Gear mesh on our drives is set by sliding the reducer on its mounting plate. I want a small abutment that carries an M10 jack screw for this and takes the tooth force afterwards.

The mounting plate is 260 mm square and 20 mm thick, so its edge is 130 mm from the output axis. The reducer's side is 126 mm from the axis. The screw must meet it 18 mm above the plate's face, square to the edge. The abutment has to be carried by the plate's edge, since the reducer covers the face. There is free space outside the edge.

At worst the screw pushes back with 12 kN. A lock nut goes on the outside. Each of two drives has two screws, so we need 48 a year.

The abutment is a short cantilever. I make it from 40 x 20 mm S235 bar, 56 mm long, welded to the edge of the plate. It covers the full 20 mm of the edge and rises 36 mm above the face, which puts the M10 thread in the middle of the free part.

At the plate's face the moment is 12,000 x 18 = 216 N m. The section gives 40 x 20² / 6 = 2667 mm³, so the stress is 81 MPa, about a third of yield.

The weld is loaded harder. About the middle of the edge the moment is 12,000 x 28 = 336 N m, which gives 126 MPa, and the direct pull adds 12,000 / 800 = 15 MPa. That makes 141 MPa, about 60% of yield, provided that the weld fills the whole 40 x 20 mm. So the plate's edge must be bevelled there and welded through its full thickness, and the weld ground flush with the face, where the reducer slides.

The 20 mm thickness also gives the screw two diameters of thread. The inner face is 4 mm from the reducer, which leaves room to move it either way. Bar of this size needs only a saw cut and one tapped hole.

The part in CadQuery (millimetres):

```python
"""Setting lug. Stands on the edge of the reducer mount.

Drawn upside down: z = 0 is the plate's face, and the lug rises above it toward -z. x counts from the output axis.
"""

import cadquery as cq

MOUNT = 260
MOUNT_T = 20
SETTING_LUG = 20
SETTING_LUG_W = 40
SETTING_Z = -18

result = (
    cq.Workplane("YZ", origin=(MOUNT / 2, 0, 0))
    .moveTo(0, (2 * SETTING_Z + MOUNT_T) / 2)
    .rect(SETTING_LUG_W, MOUNT_T - 2 * SETTING_Z)
    .moveTo(0, SETTING_Z)
    .circle(10 / 2)
    .extrude(SETTING_LUG)
)
```
